Two of these per indexer, 2,000 a year, form the hinge of the clamping yoke. One enters from the top of the cast body and one from below, on one line. Distances run outward from the spindle's height:

- yoke: a 7 mm bore, with its outer face at 31 and solid to about 16;
- body: tapped M10 × 1.5 from about 45 to 58;
- a seat at 58, in a recess 15 mm across.

The yoke swings 21 degrees at each clamping, and the two hinges also keep it at its height. At the hardest pull on the handle each one takes up to about 600 N sideways. They must come out from the outside with a common tool, so that the closer can be stripped, and go back to the same depth without adjustment.

Thread, hinge pin and height stop are combined in one turned screw. A 14 mm head, 4 mm thick, seats on the body, so the depth is right whenever it is tight. A relief 2.65 mm wide under the head lets the thread run out and the head sit flat.

The hinge pin is 6.96 mm across and 9 long, for 0.04 clearance. It starts at a shoulder 31.2 mm out, 0.2 from the yoke's face, and reaches 8.8 mm into the bore. The two shoulders hold the yoke at its height.

The weakest place is not the pin but the thread where it leaves the body. There the load acts 18.4 mm away: 600 × 18.4 = 11 N m on an 8.2 mm core, or about 210 MPa. That calls for 42CrMo4 over plain steel.

A slot 2 mm wide and 2 deep takes a screwdriver. The screw is blackened.

The part in build123d (millimetres):

```python
"""Fulcrum screw. Its z runs outward from the seat under the head, which lies 58 mm from the spindle's height."""

from build123d import *

PLAY = 0.04
RELIEF_W = 2.65
FULCRUM_SEAT = 58
FULCRUM_THREAD, FULCRUM_PIN_D, FULCRUM_PIN_L, FULCRUM_HEAD_D, FULCRUM_HEAD_T, DRIVER_W, DRIVER_DEEP = 10, 7, 9, 14, 4, 2, 2
KNUCKLE_FACE = 31
FULCRUM_SHOULDER = KNUCKLE_FACE + 0.2 - FULCRUM_SEAT
HANGING = (Align.CENTER, Align.CENTER, Align.MAX)


def outline(*corners):
    """A face through the corners (x, y), or (x, y, radius) where one is rounded."""
    with BuildSketch() as sketch:
        Polygon(*[c[:2] for c in corners], align=None)
        for x, y, radius in (c for c in corners if len(c) == 3):
            fillet(sketch.vertices().sort_by_distance((x, y, 0))[0], radius)
    return sketch.face()


def section(*corners):
    """The half section of a turned piece, from (diameter, station) corners."""
    return Plane.XZ * outline(*[(c[0] / 2, *c[1:]) for c in corners])


shoulder, pin, root = FULCRUM_SHOULDER, FULCRUM_PIN_D - PLAY, FULCRUM_THREAD - 2.2
tip = shoulder - FULCRUM_PIN_L
with BuildPart() as screw:
    revolve(section((0, tip), (pin - 1, tip), (pin, tip + 0.5), (pin, shoulder), (FULCRUM_THREAD - 0.8, shoulder), (FULCRUM_THREAD, shoulder + 0.4), (FULCRUM_THREAD, -RELIEF_W), (root, -RELIEF_W), (root, 0),
                    (FULCRUM_HEAD_D, 0), (FULCRUM_HEAD_D, FULCRUM_HEAD_T - 0.5), (FULCRUM_HEAD_D - 1, FULCRUM_HEAD_T), (0, FULCRUM_HEAD_T)), Axis.Z)
    with Locations((0, 0, FULCRUM_HEAD_T)):
        Box(2 * FULCRUM_HEAD_D, DRIVER_W, DRIVER_DEEP, align=HANGING, mode=Mode.SUBTRACT)

result = screw.part
```
